The front of a toy robot's left leg needs a dark knee pad that stands out clearly from the white shin. The leg's skin there lies 17.6 mm in front of the leg's seam at the pad's centre and falls back to about 12.6 mm at 13 mm to either side; its wall is 2 mm thick and has two holes, 3.2 mm across and 10 mm apart, centred on the pad, on a line that rises 12° toward the outside of the leg. Along that line a groove, 0.55 mm deep and about 2 mm wide, runs round the leg and under the pad. The pad gets knocked whenever the toy falls on its face, and 200,000 are needed a year.

Since it takes the knocks, the pad is part of a ball: it has no corner at the front, and spreads a blow to its edge. The ball's radius is 16.6 mm, and its top stands 4.6 mm above the leg. Two arcs bound it, 26.6 mm long and 17.8 mm high, along the line of the holes.

The back follows the leg's curved skin, with 0.04 mm for the cement, so no gap shows round the edge, except at the two tips, where the leg's groove runs out from under the pad. Two pegs of about 3.1 mm enter the holes. They set place and tilt while the solvent cement dries, and end within the leg's wall.

It is moulded in black ABS, which bonds to an ABS leg. Behind the dome it is hollowed to a wall of 1.4 mm; solid, it would be over 4 mm thick and sink in the middle. The pegs are hollow too: solid, they would be 3.1 mm thick on a wall of 1.4 mm, where about 0.8 mm is the limit, and sink the dome in two spots. Each has a hole from its end, 1.6 mm across and 4 mm deep, which leaves 0.7 to 0.8 mm of plastic round it, and about 1.1 mm of dome in front of it at the thinnest. All of it draws to the front, and the mould parts round the edge.

The part in CadQuery (millimetres):

```python
"""Left knee. The origin lies in the leg's seam, on the hip's axis; the pad's centre is at x = 8.6, z = -25.6. x points to the outside of the leg, y to the rear and z up."""

import math
import cadquery as cq

FRONT, REAR = -1, 1  # the two sides of the seam, along y
DRAFT, STEEP = 1.0, 0.6  # on walls; on ribs, bosses and pins
THIN = 1.4
LEG = ((-55, -3.8, 35.6, 22, 22, 2.5, 2.5), (-50, -4.7, 34, 21, 21, 2.5, 2.5), (-40, -6.5, 30.7, 19.4, 19.3, 2.4, 2.4), (-30, -8.3, 28, 18.4, 18, 2.3, 2.3),
       (-22, -9.3, 24.8, 17, 16.5, 2.3, 2.3), (-12, -9.9, 18.6, 14.5, 14, 2.3, 2.3), (2, -9.9, 12, 11, 11, 2.3, 2.3))
KNEE, KNEE_TILT, KNEE_SIZE = (8.6, -25.6), 12, (26.6, 17.8)


def lean(height, angle=DRAFT):
    return abs(height) * math.tan(math.radians(angle))


def polar(radius, angle, about=(0, 0)):
    return about[0] + radius * math.cos(math.radians(angle)), about[1] + radius * math.sin(math.radians(angle))


def blend(rows, count):
    """Rows at even steps, on curves that pass through the given ones without overshooting."""
    steps = [math.hypot(b[0] - a[0], max(abs(v - u) for u, v in zip(a[1:5], b[1:5]))) for a, b in zip(rows, rows[1:])]
    rates = [[(v - u) / h for u, v in zip(a, b)] for a, b, h in zip(rows, rows[1:], steps)]
    slopes = [rates[0], *([2 * p * q / (p + q) if p * q > 0 else 0 for p, q in zip(a, b)] for a, b in zip(rates, rates[1:])), rates[-1]]
    out = []
    for i in range(count):
        s, k = i * sum(steps) / (count - 1), 0
        while k < len(steps) - 1 and s > steps[k]:
            s, k = s - steps[k], k + 1
        t, h = s / steps[k], steps[k]
        out.append([(1 + 2 * t) * (1 - t) ** 2 * a + t * (1 - t) ** 2 * h * p + t * t * (3 - 2 * t) * b + t * t * (t - 1) * h * q
                    for a, b, p, q in zip(rows[k], rows[k + 1], slopes[k], slopes[k + 1])])
    return out


def sunk(rows, inset):
    """The rows of the surface that lies inset below a skin."""
    rows, out = blend(rows, round(1.5 * len(rows)) + 2), []
    for k, row in enumerate(rows):
        a, b = rows[max(k - 1, 0)], rows[min(k + 1, len(rows) - 1)]
        flares = [math.atan2(way * (b[i] - a[i]), b[0] - a[0]) for i, way in ((1, -1), (2, 1), (3, 1), (4, 1))]
        rise = inset * sum(map(math.sin, flares)) / 4
        cuts = [(inset - rise * math.sin(flare)) / math.cos(flare) for flare in flares]
        out.append((row[0] + rise, row[1] + cuts[0], row[2] - cuts[1], row[3] - cuts[2], row[4] - cuts[3], *row[5:]))
    return out


def skin(rows, side, inset=0.0):
    """One side of a lofted body, with draft at the seam and running a little past it. The rows lie along z."""
    sections = []
    for place, low, high, *rest in sunk(rows, inset):
        (depth, full), points = rest[side == REAR :: 2], []
        for angle in range(-18, 199, 18):
            c, s = polar(1, angle)
            r = (abs(c) ** full + abs(s) ** full) ** (-1 / full)
            across = (low + high) / 2 + r * c * ((high - low) / 2 - lean(depth) * r * s)
            points.append(cq.Vector(across, side * depth * r * s, place))
        curve = cq.Edge.makeSpline(points, parameters=list(range(len(points))))
        sections.append(cq.Wire.assembleEdges([curve, cq.Edge.makeLine(points[-1], points[0])]))
    return cq.Solid.makeLoft(sections)


def rod(at, y0, y1, d, draft=STEEP):
    """A boss or core pin along y: d across at its free end y0, growing by its draft toward y1."""
    x, z = at
    return cq.Solid.makeCone(d / 2, d / 2 + lean(y1 - y0, draft), abs(y1 - y0), cq.Vector(x, y0, z), cq.Vector(0, y1 - y0, 0))


def at_knee(piece):
    return piece.rotate((0, 0, 0), (0, 1, 0), -KNEE_TILT).translate((KNEE[0], 0, KNEE[1]))


def knee_pegs():
    return [polar(way * 5, KNEE_TILT, KNEE) for way in (-1, 1)]


def knee_form(inset):
    """A ball, whose front is the pad's dome."""
    return at_knee(cq.Workplane("YZ", origin=(0, -5.6, 0)).sphere(16.6 - inset))


def knee_edge(shrink=0.0):
    long, high = KNEE_SIZE[0] / 2 - shrink * 1.6, KNEE_SIZE[1] / 2 - shrink
    wires = [
        cq.Workplane("XZ", origin=(0, y, 0))
        .moveTo(-k * long, 0)
        .threePointArc((0, k * high), (k * long, 0))
        .threePointArc((0, -k * high), (-k * long, 0))
        .close()
        .val()
        for y, k in ((-6, 1.01), (-28, 0.98))
    ]
    return at_knee(cq.Workplane(obj=cq.Solid.makeLoft(wires, True)))


def knee_pad():
    pad = (
        knee_form(0)
        .intersect(knee_edge())
        .cut(knee_form(THIN).intersect(knee_edge(1.3)))
        .cut(cq.Workplane(obj=skin(LEG, FRONT, -0.04)))
    )
    for at in knee_pegs():
        pad = pad.union(knee_form(THIN / 2).intersect(cq.Workplane(obj=rod(at, -16, -26, 3.06))))
    for at in knee_pegs():
        pad = pad.cut(cq.Workplane(obj=rod(at, -20, -15.9, 1.6)))  # solid pegs would sink the dome
    return pad


result = knee_pad()
```
